- Holds the pivot of a rocking wheel arm on a robot's floor plate.
- Datum: plate's top face, midway between two countersunk 6.6 mm holes at y = ±10; the plate is 5 mm thick. x points forward.
- Pivot axis: along y, 10 mm forward and 29 mm up.
- On the axis: a shoulder screw, 12 mm f9, through a hardened sleeve 16 mm across and 40.4 mm long. Its nut, at 20 N m, must clamp the sleeve firmly; the arm turns on the sleeve.
- The arm rocks about 6° each way.
- A castor wheel sweeps past in front: nothing beyond x = 20 in the lowest 12 mm.
- Load: 600 N up, thresholds included, acting 27 mm to one side (y), because the drive wheel stands outboard; 60 N fore and aft.
- Splashes from mopping.
- 1,600 a year.

Clamping a sleeve between two legs needs legs that give a little but stay in line. A U bent from 5 mm S235 does this for less than a milled block. It is bent 40.8 mm wide inside, so the 40.4 mm sleeve slides in, and the nut draws the legs onto it. After bending, both legs are drilled and reamed to 12 mm in one pass, which removes the bending error from the pivot.

The foot is 30 mm long and reaches 15 mm forward. The floor plate hangs from the fork, so the load pulls up, at x = 10 mm, within the foot's length. Sideways it pries about the foot's far edge, with 600 × (27 + 15) / 25 = 1,010 N on the nearer M6 thread, which is still little. The legs rise straight for 12 mm, past the end of their bends at 10 mm, and only then lean forward to the pivot; this keeps the bend lines plain and the foot clear of the castor. The nearer leg takes 650 N, or 650 / (4.5 × 12) = 12 MPa in its hole. The fork is zinc plated.

The part in FreeCAD (millimetres):

```python
"""Pivot fork. It stands on z = 0; both legs are reamed in line for the pin's shoulder."""

import math
import FreeCAD as App
import Part
from FreeCAD import Vector

PLATE_T = 5  # the fork's sheet, and the floor plate
BOTTOM_Z = 36  # underside of the floor plate
BOTTOM_TOP = BOTTOM_Z + PLATE_T
PIVOT_X, PIVOT_Z = 85, 70
PIN_D = 12
SLEEVE_L = 40.4
FORK_PLAY = 0.4  # as bent: the sleeve slides in, and the nut draws the legs onto it
FORK_X, FORK_W, FORK_SPAN, FORK_SCREW_PITCH = 75, 30, SLEEVE_L + FORK_PLAY, 20
FORK_LEAN, FORK_KNEE = PIVOT_X - FORK_X, 12  # above their bends the legs lean forward to the pivot
SIDES = (1, -1)


def rounded(corners):
    """The face inside corners, each a point and the radius that rounds it; the first is sharp."""
    start = at = corners[0][0]
    edges = []
    for i in range(1, len(corners)):
        corner, radius = corners[i]
        enters = leaves = corner
        if radius:
            a = (corner - corners[i - 1][0]).normalize()
            b = (corners[(i + 1) % len(corners)][0] - corner).normalize()
            half = a.getAngle(b) / 2
            setback = radius * math.tan(half)
            enters, leaves = corner - a * setback, corner + b * setback
        edges.append(Part.LineSegment(at, enters).toShape())
        if radius:
            middle = corner + (b - a).normalize() * (radius / math.cos(half) - radius)
            edges.append(Part.Arc(enters, middle, leaves).toShape())
        at = leaves
    edges.append(Part.LineSegment(at, start).toShape())
    return Part.Face(Part.Wire(edges))


inner, height = FORK_SPAN / 2, PIVOT_Z - BOTTOM_TOP
outer = inner + PLATE_T
x, top = FORK_W / 2, height + FORK_W / 2

sheet = rounded([
    (Vector(-FORK_W, -outer, top), 0),
    (Vector(-FORK_W, -outer, 0), 2 * PLATE_T),
    (Vector(-FORK_W, outer, 0), 2 * PLATE_T),
    (Vector(-FORK_W, outer, top), 0),
    (Vector(-FORK_W, inner, top), 0),
    (Vector(-FORK_W, inner, PLATE_T), PLATE_T),
    (Vector(-FORK_W, -inner, PLATE_T), PLATE_T),
    (Vector(-FORK_W, -inner, top), 0),
]).extrude(Vector(2 * FORK_W, 0, 0))

leg = rounded([
    (Vector(-x, -FORK_SPAN, 0), 0),
    (Vector(x, -FORK_SPAN, 0), 0),
    (Vector(x, -FORK_SPAN, FORK_KNEE), 0),
    (Vector(FORK_LEAN + x, -FORK_SPAN, FORK_KNEE + FORK_LEAN), 0),
    (Vector(FORK_LEAN + x, -FORK_SPAN, top), 10),
    (Vector(FORK_LEAN - x, -FORK_SPAN, top), 10),
    (Vector(-x, -FORK_SPAN, FORK_KNEE), 0),
]).extrude(Vector(0, 2 * FORK_SPAN, 0))

fork = sheet.common(leg)
fork = fork.cut(Part.makeCylinder(PIN_D / 2, 2 * outer, Vector(FORK_LEAN, -outer, height), Vector(0, 1, 0)))
for side in SIDES:
    fork = fork.cut(Part.makeCone(PIN_D / 2 + 0.5, PIN_D / 2, 0.5, Vector(FORK_LEAN, side * outer, height), Vector(0, -side, 0)))
    fork = fork.cut(Part.makeCylinder(6 / 2, 3 * PLATE_T, Vector(0, side * FORK_SCREW_PITCH / 2, -PLATE_T)))

result = fork
Part.show(result)
```
